Above a drone's power board, a fixed shelf is needed for the four rubber balls that carry the flight controller's vibration-damped deck, about 130 g in all. Measured from the middle, it stands on four M4 posts, 20 mm tall, at (±28,±35) mm, and the balls, 15 mm across, have 8 mm necks that grip a 3 mm edge at (±28,±19). Power plugs taller than the posts stand 44 mm to each side, and two stiff battery leads, 6.3 mm thick, rise through its level at (±6.5,34).

The balls' necks settle the thickness at 3 mm, and a flat piece with holes is all that the job needs. It is routed from phenolic laminate, which is light and does not conduct, a useful property so close to bare power terminals.

At 72 mm wide it leaves 8 mm to the plugs on each side. The two battery leads need a way up, so a notch 40 mm wide and 16 mm deep is cut into the rear edge. The front edge has the same notch, which makes the shelf symmetrical: it can't be fitted the wrong way round. A 32 mm square window in the middle saves weight and leaves a 10 mm bridge before each notch. The balls press into plain 8 mm holes, and the posts' screws pass 4.5 mm ones.

CAD program (CadQuery, mm):

```python
"""Deck base."""

import cadquery as cq

CLEAR = {2.5: 2.9, 3: 3.4, 4: 4.5, 5: 5.5}
PLATE_T = 3
DAMPER_HOLE = 8
STACK_POSTS = [(sx * 28, sy * 35) for sx in (1, -1) for sy in (1, -1)]
DECK_BASE = (72, 84)
DECK_DAMPERS = [(sx * 28, sy * 19) for sx in (1, -1) for sy in (1, -1)]


def rounded_plate(width, height, radius):
    """Plate with rounded corners, standing on the XY plane."""
    return (
        cq.Workplane("XY")
        .rect(width, height)
        .extrude(PLATE_T)
        .edges("|Z")
        .fillet(radius)
    )


notch = rounded_plate(40, 32, 6)

base = (
    rounded_plate(*DECK_BASE, 6)
    .cut(rounded_plate(32, 32, 6))
    .cut(notch.translate((0, DECK_BASE[1] / 2, 0)))
    .cut(notch.translate((0, -DECK_BASE[1] / 2, 0)))
    .faces(">Z")
    .workplane(origin=(0, 0, 0))
    .pushPoints(STACK_POSTS)
    .hole(CLEAR[4])
    .faces(">Z")
    .workplane(origin=(0, 0, 0))
    .pushPoints(DECK_DAMPERS)
    .hole(DAMPER_HOLE)
)

result = base
```
